- Front post on each side of a frame round a sprayer's pump. It passes the frame's weight to the hitch and fends vine canes off the pump.
- Datum: the centre of its foot, on top of a 50 mm square tube that has a 14 mm hole right there.
- Hitch arm: 10 mm plate that laps the inner face, 25 mm from the centre, from 50 to 180 mm up.
- Two panel tabs meet the rear face, 85 and 405 mm up.
- Pump: top 532 mm up, side 148 mm inward of the datum.
- Load: with a person on the frame's rear corner, up to 250 Nm between foot and arm.
- Canes must slide off its upper end.
- Copper and sulphur spray, daily washing; the frame is welded before it is protected.
- Two a machine, 50 a year.

Square tube gives the arm and the tabs flat faces to weld to, and 50 × 50 matches the tube it stands on. With a 3 mm wall, 250 Nm makes about 32 MPa.

The post runs straight for 505 mm, past both tabs, then leans inward 42° on a radius of 175 mm and ends in a 50 mm straight. Its tip is about 660 mm up, well above the pump, and canes slide over the lean. The tip comes 97 mm inward at most, so it stays clear of the pump's side.

It is the same on both flanks, so one bent piece turned round serves left and right. The upper end stays open. With the hole under the foot, the zinc of the galvanising bath can run in and out.

The model, in build123d:

```python
"""Horn. z counts from the ground: the centre of the foot, the brief's datum, lies at z = 515. Inward is +y."""

import math
from build123d import *

Y = Vector(0, 1, 0)
Z = Vector(0, 0, 1)
TUBE, TUBE_WALL, HOOP_R = 50, 3, 175
HOOP_TOP = 1175
HORN_BEND, HORN_TIP = 42, 50
GUARD_Z = 490


def hollow_section(w, h, wall):
    RectangleRounded(w, h, 2 * wall)
    RectangleRounded(w - 2 * wall, h - 2 * wall, wall, mode=Mode.SUBTRACT)


def bends(corners, radius):
    """The centre line of a bent tube."""
    with BuildLine() as line:
        FilletPolyline(*corners, radius=radius)
    return Wire(line.edges())


HORN_LEG = HOOP_R * math.tan(math.radians(HORN_BEND / 2))
HORN_KNEE = Vector(0, 0, HOOP_TOP - HOOP_R + 20 + HORN_LEG)
HORN_LINE = [(0, 0, GUARD_Z + TUBE / 2), HORN_KNEE, HORN_KNEE + Z.rotate(Axis.X, -HORN_BEND) * (HORN_LEG + HORN_TIP)]


def square_tube(corners, radius, size, wall):
    a, b = Vector(corners[0]), Vector(corners[1])
    with BuildSketch(Plane(a, x_dir=Y, z_dir=b - a)) as section:
        hollow_section(size, size, wall)
    sweep(section.sketch, path=bends(corners, radius))


with BuildPart() as horn:
    square_tube(HORN_LINE, HOOP_R, TUBE, TUBE_WALL)

result = horn.part
```
